- Trips three inductive switches as a screw-driven slide passes them.
- Datum: the flat base under the screw (height) and the screw's axis (sideways).
- It fixes to the side of the moving nut housing, 25 mm from the axis. The housing's underside is 10 mm up. Two M3 threads lie 23 mm up, 3 and 11 mm from the housing's middle, toward the switch at 444 mm.
- Switch tops are 8 mm up and 12 mm wide, centred 36 mm from the axis. Switches and flag are to the right of the axis, looking toward the switch at 444 mm.
- Along the travel, the switches are at 36, 90 and 444 mm. The housing's middle meets rubber stops at 40 and 440 mm.
- Speed 300 mm/s, moving mass 10 kg. The slide should be able to brake before a stop.
- Two slides per station, 40 flags a year.

An inductive switch sees steel best, so this is a folded angle in 1.5 mm DC01, laser cut, tumbled and zinc plated.

The foot is the target. Its underside is level with the housing's, 10 mm up, which leaves 2 mm over the switches. It reaches 18 mm out, to 43 mm from the axis, and so covers the whole switch, which ends at 42.

The length along the travel sets the braking distance. At 30 mm, the flag's edge reaches an end switch's centre 11 mm before the housing meets its stop. Braking from 300 mm/s in 11 mm takes 300² / 22 = 4.1 m/s², or 41 N on 10 kg. At full speed the flag also stays over a point for 0.1 s, long enough for a controller to read.

The upright leg is 19 mm high, with two 3.4 mm holes for the M3 screws.

The part in build123d (millimetres):

```python
"""Sensor flag. z = 0 lies 10 above the base, and x = 0 is the housing's side, 25 from the screw's axis. y runs along the travel from the housing's middle, toward the switch at 444."""

from build123d import *

CLEAR = {3: 3.4, 4: 4.5, 5: 5.5, 6: 6.6, 8: 9}  # clearance holes
HOUSING_H0 = 10
FLAG_T, FLAG_HOLES, FLAG_H = 1.5, 8, 23
X, Y, Z = Vector(1, 0, 0), Vector(0, 1, 0), Vector(0, 0, 1)
STANDING = (Align.CENTER, Align.CENTER, Align.MIN)
CUT = Mode.SUBTRACT
SIDES = (-1, 1)


def facing(point, way, along=None):
    """A place at the point, with its z along the way."""
    way = Vector(way)
    return Location(Plane(origin=point, x_dir=along or (Y if abs(way.X) > 0.9 else X), z_dir=way))


def block(x0, x1, y0, y1, z0, z1, mode=Mode.ADD):
    with Locations(((x0 + x1) / 2, (y0 + y1) / 2, (z0 + z1) / 2)):
        Box(abs(x1 - x0), abs(y1 - y0), abs(z1 - z0), mode=mode)


def rods(d, points, way, length, mode=Mode.ADD):
    with Locations(*[facing(p, way) for p in points]):
        Cylinder(d / 2, length, align=STANDING, mode=mode)


def holes(d, points, way, depth):
    rods(d, points, way, depth, CUT)


def flange(a, b, out, way, t, leg, lap=0.0):
    """A right-angle bend of inside radius t on the sheet's edge a to b, taken on its outer face. The leg is measured outside, and laps past both ends to close the corners."""
    a, b = Vector(a), Vector(b)
    along = (b - a).normalized()
    with BuildSketch(Plane(origin=a + way * 2 * t, x_dir=out, z_dir=out.cross(way))) as bend:
        Circle(2 * t)
        Circle(t, mode=CUT)
        Rectangle(2 * t, 2 * t, align=(Align.MIN, Align.MAX), mode=Mode.INTERSECT)
    extrude(bend.sketch, (b - a).length, dir=along)
    p, q = a - along * lap + out * t + way * 2 * t, b + along * lap + out * 2 * t + way * leg
    block(p.X, q.X, p.Y, q.Y, p.Z, q.Z)


def angle(t, width, foot, height):
    """An angle whose back stands on x = 0 and whose foot lies on z = 0."""
    block(2 * t, foot, -width / 2, width / 2, 0, t)
    flange((2 * t, -width / 2), (2 * t, width / 2), -X, Z, t, height)


with BuildPart() as flag:
    angle(FLAG_T, 30, 18, FLAG_H - HOUSING_H0 + 6)
    holes(CLEAR[3], [(0, s * FLAG_HOLES / 2 + 7, FLAG_H - HOUSING_H0) for s in SIDES], X, FLAG_T)

result = flag.part
```
